A carriage on a robot track needs a target that tells its inductive sensor that the end of travel is near.

- The sensor is 12 mm in diameter with a 4 mm range. It looks straight down, and its nose passes 32 mm above the mounting face.
- Mounting: two M6 threads, 100 mm apart along the travel, directly under the sensor's path.
- Switching must start 75 mm before the midpoint between the threads. The carriage then runs 40 mm to its buffers and may press them in by another 74 mm. The sensor must still be over the target there.
- Carriage speed is up to 1.8 m/s. There is welding spatter and dust, and no load beyond the odd knock.
- Nothing may stand above the sensed face.
- Quantity: 400 a year.

An inductive sensor needs steel close to its nose, so this is a sawn block of S235 flat bar, drilled, counterbored and painted.

Height is 30 mm, which leaves a 2 mm gap, half the sensor's range. Width is 20 mm, so the 12 mm nose stays covered if it runs up to 4 mm off line. Length is 150 mm. The carriage can overrun the switching edge by 40 + 74 = 114 mm, which still leaves 36 mm of steel ahead of the sensor.

The two M6 screws sit in 12 mm deep counterbores, so their heads end 6 mm below the sensed face. The weak point is that the sensor crosses the first of these 11 mm holes with only 4.5 mm of steel on either side. The signal may drop there for a moment, so it has to be tested or latched by the controller.

The model, in build123d:

```python
"""Limit flag."""

import math
from collections import namedtuple
from build123d import *

CUT = Mode.SUBTRACT
ASIDE = Mode.PRIVATE
MIDDLE = ((0, 0),)


def grid(us, vs):
    return tuple((u, v) for u in us for v in vs)


Bolts = namedtuple("Bolts", "places m length")


def sign(way):
    return 1 if way[0] == "+" else -1


CLEAR = {3: 3.4, 4: 4.5, 5: 5.5, 6: 6.6, 8: 9, 10: 11, 12: 13.5, 16: 17.5}  # ISO 273 medium
SINK = {3: 6.5, 4: 8, 5: 10, 6: 11, 8: 15, 10: 18, 12: 20}  # DIN 974 counterbores
WASHER = {8: (8.4, 16, 1.6), 10: (10.5, 20, 2)}  # ISO 7089
FLAG = (20, 30, 150)
FLAG_BOLTS = Bolts(grid((0,), (-50, 50)), 6, 30)
AXES = {"X": Vector(1, 0, 0), "Y": Vector(0, 1, 0), "Z": Vector(0, 0, 1)}


def point(axis, level, u=0, v=0):
    return Vector({"X": (level, u, v), "Y": (u, level, v), "Z": (u, v, level)}[axis])


def spots(way, level, places=MIDDLE, centre=(0, 0)):
    """Locations on the face that looks that way, their z pointing out of it."""
    axis = way[1]
    side = AXES["Y" if axis == "X" else "X"]
    return [Plane(point(axis, level, u + centre[0], v + centre[1]), side, AXES[axis] * sign(way)).location for u, v in places]


def outline(corners):
    """A sketch of straight lines with rounded corners."""
    tips, turns = [Vector(c[0], c[1]) for c in corners], []
    for k, (tip, corner) in enumerate(zip(tips, corners)):
        radius = corner[2] if len(corner) > 2 else 0
        back, on = (tips[k - 1] - tip).normalized(), (tips[(k + 1) % len(tips)] - tip).normalized()
        half = math.radians(back.get_angle(on)) / 2
        if radius and half < 1.57:
            run = radius / math.tan(half)
            turns.append((tip + back * run, tip + (back + on).normalized() * (radius / math.sin(half) - radius), tip + on * run))
        else:
            turns.append((tip,))
    edges = []
    for turn, following in zip(turns, turns[1:] + turns[:1]):
        if len(turn) == 3:
            edges.append(Edge.make_three_point_arc(*turn))
        edges.append(Edge.make_line(turn[-1], following[0]))
    return Face(Wire(edges))


def turned(axis, profile, centre=(0, 0), mode=Mode.ADD):
    """Revolves a profile about an axis."""
    origin, radial = point(axis, 0, *centre), Vector(0, 0, -1) if axis != "Z" else AXES["X"]
    plane = Plane(origin, radial, radial.cross(AXES[axis]))
    return revolve(plane * outline(profile), Axis(origin, AXES[axis]), mode=mode)


def bore_out(way, level, places, profile, centre=(0, 0)):
    cutter = turned("Z", profile, mode=ASIDE).solid()
    add([place * cutter for place in spots(way, level, places, centre)], mode=CUT)


def counterbored(way, level, places, m, depth, sunk, centre=(0, 0), washer=False):
    r = (WASHER[m][1] + 1 if washer else SINK[m]) / 2
    bore_out(way, level, places, ((0, 0), (r, 0), (r, -sunk), (CLEAR[m] / 2, -sunk), (CLEAR[m] / 2, -depth), (0, -depth)), centre)


width, high, length = FLAG
with BuildPart() as flag:
    Box(width, length, high, align=(Align.CENTER, Align.CENTER, Align.MIN))
    counterbored("+Z", high, FLAG_BOLTS.places, FLAG_BOLTS.m, high, 12)

result = flag.part
```
